- Right half of the tilting housing round a zoom camera; the motor turns it. Datum: tilt axis at the joint plane x 0; y rearward, mm.
- Camera: 36 wide, 34 high, y −19 to 23, with a 27 barrel to y −35; M3 side threads at (y, z) (−12, 11) and (12, −11).
- Bearing bush, bore 12, x 28 to 33.5, in a cheek from x 29 to 34.
- Motor shaft: 5 thick, flats 3 apart, reaching in to x 19; 40 mN·m; no backlash allowed.
- The cheek has a curved stop slot, 4.6 wide, radius 13.5. With the lens level, the stop must sit 3.7 ahead of and 13 below the axis.
- Travel: 28° up, 60° down. A speaker's top lies 42 below the axis.
- 40 a year, indoors.

Trunnion, stop peg, screw bosses and shaft grip all belong to one small shell, so it is printed in nylon in one piece. The walls are 2.5 mm.

The body is a drum of 34 mm radius, 26 mm wide on this side, with a square snout round the barrel. The snout's upper and lower edges are rounded at 38 mm about the tilt axis, so it passes 4 mm above the speaker at any angle.

The trunnion is 11.7 mm for the 12 mm bush, with a shoulder that leaves 0.4 mm of end play. Its bore follows the shaft's flats with 0.2 mm of clearance, which would show as backlash. A hole from the rear therefore takes an M3 set screw, which runs in a nut trapped in an inner boss and presses on one flat. The nut's pocket is 5.8 mm high, to hold two of the nut's flats: the nut is at most 6.35 mm over its corners, so in a pocket of 6.6 mm it could turn with the screw. A corner points outward and reaches x 24.7, so the pocket's floor lies at x 25.

A 4 mm peg, 6 mm long, enters the cheek's slot and ends the travel both ways. Two inner bosses reach the camera's side, and its M3 screws sit in 2 mm deep counterbores.

CAD program (OpenSCAD, mm):

```openscad
// Right lens shell.

$fn = 96;

CLEAR_M3 = 3.4;
NUT_M3 = [5.5, 2.4];  // ISO 4032: flats, height
LEAD_IN = 0.5;
PRINT_PLAY = 0.3;
SKIN = 2.5;
STEPPER_SHAFT = 5;
HEAD_R = 34;
HEAD_HALF = 26;
HEAD_ROUND = 4;
SNOUT = [40, 42, 35];
SNOUT_ROUND = 5;
SNOUT_R = 38;  // its upper and lower edges are rounded about the tilt axis, so that it swings clear of the speaker bar
TILT_UP = 28;
TILT_DOWN = 60;
TILT_PEG = [4, 6];
TILT_PEG_R = 13.5;
// a set screw in a trapped nut bears on the stepper shaft's flat
TILT_FLATS = 3;
GRIP_X = 21.5;
GRIP_NUT_Y = 4;
GRIP_BOSS = [20, 11];
GRIP_NUT_FLOOR = 25;  // the pocket holds two of the nut's flats, and a corner points to its floor
ZOOM_WIDE = 36;
ZOOM_BARREL = 27;
ZOOM_SCREWS = [[-12, 11], [12, -11]];
TRUNNION_D = 11.7;
TRUNNION_SHOULDER = 27.6;
TRUNNION_END = 33.5;

inside = ZOOM_WIDE / 2 + PRINT_PLAY;
flats = NUT_M3[0];
high = NUT_M3[1];
eps = 0.01;

// Children drawn in (y, z) and raised along +x, from x.
module side(x = 0) {
    translate([x, 0, 0]) rotate([90, 0, 90]) children();
}

module rounded(size, radius) {
    offset(r = radius) square([size[0] - 2 * radius, size[1] - 2 * radius], center = true);
}

// The half drum of the head, less a wall; a cavity runs out past the open side.
module head(wall) {
    side() rotate_extrude($fn = 192) hull() {
        translate([0, -wall]) square([HEAD_R - wall, 1]);
        square([1, HEAD_HALF - wall]);
        translate([HEAD_R - HEAD_ROUND, HEAD_HALF - HEAD_ROUND]) circle(HEAD_ROUND - wall, $fn = 96);
    }
}

// The block round the lens, less a wall.
module snout(wall) {
    intersection() {
        rotate([90, 0, 0]) linear_extrude(SNOUT[2] - wall)
            rounded([SNOUT[0] - 2 * wall, SNOUT[1] - 2 * wall], SNOUT_ROUND - wall);
        side(-wall) cylinder(r = SNOUT_R - wall, h = HEAD_HALF, $fn = 192);
    }
}

module trunnion() {
    side() rotate_extrude() polygon([
        [0, HEAD_HALF - eps],
        [8.5, HEAD_HALF - eps],
        [8.5, TRUNNION_SHOULDER],
        [TRUNNION_D / 2, TRUNNION_SHOULDER],
        [TRUNNION_D / 2, TRUNNION_END - LEAD_IN],
        [TRUNNION_D / 2 - LEAD_IN, TRUNNION_END],
        [0, TRUNNION_END]
    ]);
}

difference() {
    union() {
        difference() {
            union() {
                head(0);
                snout(0);
            }
            head(SKIN);
            snout(SKIN);
        }

        // zoom screw bosses
        for (spot = ZOOM_SCREWS)
            side(ZOOM_WIDE / 2) translate(spot)
                cylinder(d = 10, h = HEAD_HALF - SKIN - ZOOM_WIDE / 2 + eps);

        // tilt peg
        side(HEAD_HALF - eps) rotate(270 - (TILT_DOWN - TILT_UP) / 2) translate([TILT_PEG_R, 0])
            cylinder(d = TILT_PEG[0], h = TILT_PEG[1] + eps);

        trunnion();

        // grip boss
        side(inside) linear_extrude(HEAD_HALF - SKIN - inside + eps) rounded(GRIP_BOSS, 2);
    }

    // zoom barrel
    translate([0, -SNOUT[2] - eps, 0]) rotate([-90, 0, 0])
        cylinder(d = ZOOM_BARREL + 1, h = 2 * SKIN + eps);

    // zoom screws and their heads
    for (spot = ZOOM_SCREWS) {
        side() translate(spot) cylinder(d = CLEAR_M3, h = HEAD_HALF + eps);
        side(HEAD_HALF - 2) translate(spot) cylinder(d = 6.4, h = 2 + eps);
    }

    // stepper shaft
    side() linear_extrude(TRUNNION_END + eps) intersection() {
        circle(d = STEPPER_SHAFT + PRINT_PLAY);
        square([TILT_FLATS + 0.2, 2 * STEPPER_SHAFT], center = true);
    }

    // nut pocket
    side(inside - 1) linear_extrude(GRIP_NUT_FLOOR - inside + 1)
        translate([GRIP_NUT_Y + (high - PRINT_PLAY) / 2, 0])
            square([high + PRINT_PLAY, flats + PRINT_PLAY], center = true);

    // set screw
    translate([GRIP_X, 0, 0]) rotate([-90, 0, 0]) cylinder(d = CLEAR_M3, h = HEAD_R + 1);
}
```
